A steering servo needs 100,000 a year of the compound gear that drives its output wheel, turning on a fixed 1.2 mm steel pin and resting on the nylon gear below, where heights start. An acetal pinion of 8 teeth (module 0.45, 25°), 7.65 mm to one side, drives it at 8:27 between 3.7 and 7.4 mm with 0.20 N·m arriving at this gear; on the opposite side, 9.5 mm away, it drives an acetal wheel of 21 teeth (module 0.6, 20°) at 11:21 with 55 N at the teeth, up to 3.7 mm high, above which that wheel's 6 mm shaft carries on upward. A fixed boss, 3 mm across, comes down round the pin to 6.8 mm, and the roof is at 8.3 mm; the gear runs greased at up to 185 rpm, both ways.

This gear bears 55 N on small teeth, so I mould it in a glass-filled material, PBT-GF30. Both its partners are acetal, so neither mesh runs glass on glass. I estimate 85 MPa at the pinion's roots at stall against 130, to be tested.

The 11-tooth pinion is below and 4.1 mm long, so the wheel starts 0.4 mm above the one it drives. The 27-tooth wheel is 3.3 mm wide and 12.3 mm across, and passes the output's shaft with just under 0.4 mm to spare. All roots are fully round, to spare them notches.

A dish in the top, 4.4 mm wide and 0.8 mm deep, takes in the fixed boss and leaves 0.2 mm of end play. The pin is thus held closer to the load. The bore is 1.22 mm and is formed in the core with both rings of teeth, so all run true. Three gates round the dish keep the wheel round.

The model, in CadQuery:

```python
"""Third gear."""

import math
import cadquery as cq

EDGE_R = 0.3
LEAD_IN = 0.3
DECK_Z = 17.8
STAGES = [(0.3, 20, (8, 0.45, 3.22, 2.2), (43, -0.75, 13.16, 12.28)),
          (0.3, 20, (8, 0.4, 3.2, 2.18), (43, -0.65, 13.18, 12.32)),
          (0.45, 25, (8, 0.22, 4.56, 3.16), (27, -0.8, 12.3, 11.1)),
          (0.6, 20, (11, -0.2, 7.7, 6.1), (21, -0.1, 13.22, 11.78))]
PASSING = 0.4
GEAR_BORE = 1.22
NEST_DEPTH = 0.2
GEAR1_HUB_H, GEAR1_W, GEAR2_W, GEAR3_W, LAST_MESH_W = 0.4, 1, 1.8, 3.3, 3.7  # face widths
GEAR1_Z = DECK_Z - NEST_DEPTH
GEAR2_Z = GEAR1_Z + GEAR1_HUB_H + GEAR1_W + PASSING
GEAR3_Z = GEAR2_Z + GEAR2_W + PASSING
GEAR3_WHEEL_Z = GEAR3_Z + LAST_MESH_W + PASSING
GEARS_TOP = GEAR3_WHEEL_Z + GEAR3_W
GEAR3_DISH_D = 4.4
GEAR3_DISH = 0.8


def gear_outline(z, module, pressure_angle, teeth, shift, tip_d, form_d):
    """Involute teeth whose flanks run without a notch into fully round roots; the first tooth points along +X."""
    alpha, step = math.radians(pressure_angle), 2 * math.pi / teeth
    base_r = module * teeth / 2 * math.cos(alpha)

    def involute(angle):
        return math.tan(angle) - angle

    def half_tooth(r):
        return (math.pi / 2 + 2 * shift * math.tan(alpha)) / teeth + involute(alpha) - involute(math.acos(min(base_r / r, 1)))

    def polar(r, angle):
        return r * math.cos(angle), r * math.sin(angle)

    flank = [(form_d + (tip_d - form_d) * part) / 2 for part in (0, 0.1, 0.25, 0.45, 0.7, 1)]
    outline = cq.Workplane("XY").workplane(offset=z).moveTo(*polar(flank[0], -half_tooth(flank[0])))
    for k in range(teeth):
        middle = k * step
        rising = [polar(r, middle - half_tooth(r)) for r in flank]
        falling = [polar(r, middle + half_tooth(r)) for r in reversed(flank)]
        outline = (
            outline
            .spline(rising[1:], includeCurrent=True)
            .threePointArc(polar(tip_d / 2, middle), falling[0])
            .spline(falling[1:], includeCurrent=True)
            .tangentArcPoint(polar(form_d / 2, middle + step - half_tooth(form_d / 2)), relative=False)
        )
    return outline.close()


def pinion_outline(stage, z):
    module, pressure_angle, pinion, _ = STAGES[stage]
    return gear_outline(z, module, pressure_angle, *pinion)


def wheel_outline(stage, z):
    module, pressure_angle, _, wheel = STAGES[stage]
    return gear_outline(z, module, pressure_angle, *wheel)


wheel_z, top = GEAR3_WHEEL_Z - GEAR3_Z, GEARS_TOP - GEAR3_Z
dish_r, dish_z = GEAR3_DISH_D / 2, top - GEAR3_DISH

# dish with a rounded floor edge and a lead-in at its mouth
dish = (
    cq.Workplane("XZ")
    .moveTo(0, dish_z)
    .lineTo(dish_r - EDGE_R, dish_z)
    .tangentArcPoint((dish_r, dish_z + EDGE_R), relative=False)
    .lineTo(dish_r, top - LEAD_IN)
    .lineTo(dish_r + LEAD_IN, top)
    .lineTo(0, top)
    .close()
    .revolve(360, (0, 0), (0, 1))
)

gear = (
    pinion_outline(3, 0).extrude(wheel_z)
    .union(wheel_outline(2, wheel_z).extrude(GEAR3_W))
    .cut(dish)
    .cut(cq.Workplane("XY").circle(GEAR_BORE / 2).extrude(top))
)

result = gear
```
